- Carries a therapy robot's electrical units upright on the cabinet's centre plane, reached through panels on both sides. 50 a year; dry, fan-cooled.
- Datum: cabinet floor and inner front wall; (back, up) in mm.
- Fixings: M6 in the floor at 48.5 and 294.5 back; M5 in the front wall at 639 and 879 up; all 18 right of the centre plane.
- Right face, M4 threads centred 168.5 back: two supplies (150 × 63 pattern) at 129 and 249 up; supply (130 × 63) at 369; resistor (120 apart) at 469; battery (130 × 50) at 639.
- Left face, same centre: computer (M4, 100 × 100) at 909; rail (M5, 220 apart) at 569; circuit board (M3, 150 × 90, six holes) at 729.
- Earth studs M6: (283.5, 499) and (283.5, 459).
- Total load about 8 kg. Keep within 330 back and 1,050 up, and clear of the transformer on the floor behind, which starts 316 back and is 105 high.

Both faces must hold units, yet the plate may be fixed only along its foot and front. One 2 mm sheet of 5052 does this: it bends without cracking and spreads the supplies' heat. It stays uncoated, so the earth studs meet bare metal.

Two 30 mm flanges fold to the same side, one onto the floor and one onto the front wall. They carry the screw holes and stiffen two edges of a web about 300 mm deep and 1,000 mm high. Both bends stop 8 mm short of the shared corner, so the flanges do not collide in the brake.

All holes are laser-cut in the flat, which keeps the unit patterns true to each other. Cased units take screws from the opposite face through 4.5 mm holes. The rail uses pressed-in nuts and the board pressed-in standoffs, so both can be removed from their own side.

The part in build123d (millimetres):

```python
"""Electrical plate. The web lies at y = 0 to PLATE_T; a foot and a front flange fold toward +y.

x runs back, y to the right and z up. The inner front wall is at x = 101.5 and the cabinet floor at z = 161."""

from collections import namedtuple
from math import atan2, cos, degrees, pi, radians, sin
from build123d import *

def polar(radius, angle):
    return radius * cos(radians(angle)), radius * sin(radians(angle))


def corners(length, width, x=0, y=0):
    return [(x + i * length / 2, y + j * width / 2) for i in (-1, 1) for j in (-1, 1)]


CLEARANCE = {2.5: 2.9, 3: 3.4, 4: 4.5, 5: 5.5, 6: 6.6, 8: 9, 10: 11}
CLINCH = {3: (4.2, 6.3, 1.5), 4: (5.4, 7.9, 2), 5: (6.4, 8.7, 2), 6: (8.7, 11, 4)}  # self-clinching nuts: hole, collar and height
CLINCH_HOLE = CLINCH[5][0]
STANDOFF_D = 4.2
STUD_D = 6
SKIN = 1.5
TUBE = 60
TUBE_Z = 128
DECK_T = 3
DECK_Z = TUBE_Z + TUBE / 2 + DECK_T
CAB_FRONT = 100
PLATE_T, PLATE_REAR, PLATE_TOP, PLATE_FLANGE, PLATE_MID = 2, 410, 1170, 30, 270
PLATE_FEET, PLATE_FRONT_SCREWS, PLATE_SCREW_Y = (150, 396), (800, 1040), 18
Unit = namedtuple("Unit", "size holes z side")
UNITS = {
    "Arm supply": Unit((218, 105, 63), corners(150, 63), (290, 410), 1),
    "Logic supply": Unit((199, 105, 41), corners(130, 63), (530,), 1),
    "Braking resistor": Unit((165, 40, 20), [(-60, 0), (60, 0)], (630,), 1),
    "Release battery": Unit((170, 90, 65), corners(130, 50), (800,), 1),
    "Computer": Unit((200, 150, 55), corners(100, 100), (1070,), -1),
}
DIN_RAIL_Z = 730
DIN_RAIL_HOLES = [(-110, 0), (110, 0)]
CONTROLLER_Z = 890
CONTROLLER_HOLES = [(x, y) for x in (-75, 0, 75) for y in (-45, 45)]
EARTH_STUD_AT = (385, 660)
BONDING_STUD_AT = (385, 620)
DOWN = (Align.CENTER, Align.CENTER, Align.MAX)


def top(z):
    return Plane.XY.offset(z)


def drill(face, spots, diameter, depth):
    with Locations(face), Locations(*spots):
        Cylinder(diameter / 2, depth, align=DOWN, mode=Mode.SUBTRACT)


def block(x, y, z, mode=Mode.ADD):
    """A box between two values on each axis."""
    with Locations((sum(x) / 2, sum(y) / 2, sum(z) / 2)):
        Box(x[1] - x[0], y[1] - y[0], z[1] - z[0], mode=mode)


def outline(points):
    """A polygon; a third number rounds that corner."""
    twice_area = sum(a[0] * b[1] - a[1] * b[0] for a, b in zip(points, points[1:] + points[:1]))
    with BuildSketch() as sketch:
        Polygon(*(p[:2] for p in (points if twice_area > 0 else points[::-1])), align=None)
        for x, y, radius in (p for p in points if len(p) == 3):
            fillet(sketch.vertices().sort_by_distance((x, y, 0))[0], radius)
    return sketch.sketch


def folded(path, thickness):
    """The section of a bent sheet that lies to the left of the path; a third number is a bend's inner radius."""
    headings = [atan2(b[1] - a[1], b[0] - a[0]) for a, b in zip(path, path[1:])]
    near, far = [], []
    for point, before, after in zip(path, headings[:1] + headings, headings + headings[-1:]):
        turn = (after - before + pi) % (2 * pi) - pi
        dx, dy = polar(thickness / cos(turn / 2), degrees(before + turn / 2) + 90)
        near.append((*point[:2], *(r + thickness * (turn > 0) for r in point[2:])))
        far.append((point[0] + dx, point[1] + dy, *(r + thickness * (turn < 0) for r in point[2:])))
    return outline(near + far[::-1])


front, reach = CAB_FRONT + SKIN, 8
with BuildPart() as plate:
    block((front + reach, PLATE_REAR), (0, PLATE_T), (DECK_Z + reach, PLATE_TOP))
    foot = folded([(0, DECK_Z + reach), (0, DECK_Z, PLATE_T), (PLATE_FLANGE, DECK_Z)], PLATE_T)
    extrude(Plane.YZ.offset(front + reach) * foot, PLATE_REAR - front - reach)
    flange = folded([(front, PLATE_FLANGE), (front, 0, PLATE_T), (front + reach, 0)], PLATE_T)
    extrude(top(DECK_Z + reach) * flange, PLATE_TOP - DECK_Z - reach)
    drill(top(DECK_Z + PLATE_T), [(x, PLATE_SCREW_Y) for x in PLATE_FEET], CLEARANCE[6], PLATE_T)
    drill(Plane.YZ.offset(front + PLATE_T), [(PLATE_SCREW_Y, z) for z in PLATE_FRONT_SCREWS], CLEARANCE[5], PLATE_T)
    drill(Plane.XZ, [(PLATE_MID + x, z + y) for unit in UNITS.values() for z in unit.z for x, y in unit.holes], CLEARANCE[4], PLATE_T)
    drill(Plane.XZ, [(PLATE_MID + x, DIN_RAIL_Z) for x, _ in DIN_RAIL_HOLES], CLINCH_HOLE, PLATE_T)
    drill(Plane.XZ, [(PLATE_MID + x, CONTROLLER_Z + y) for x, y in CONTROLLER_HOLES], STANDOFF_D, PLATE_T)
    drill(Plane.XZ, [EARTH_STUD_AT, BONDING_STUD_AT], STUD_D, PLATE_T)

result = plate.part
```
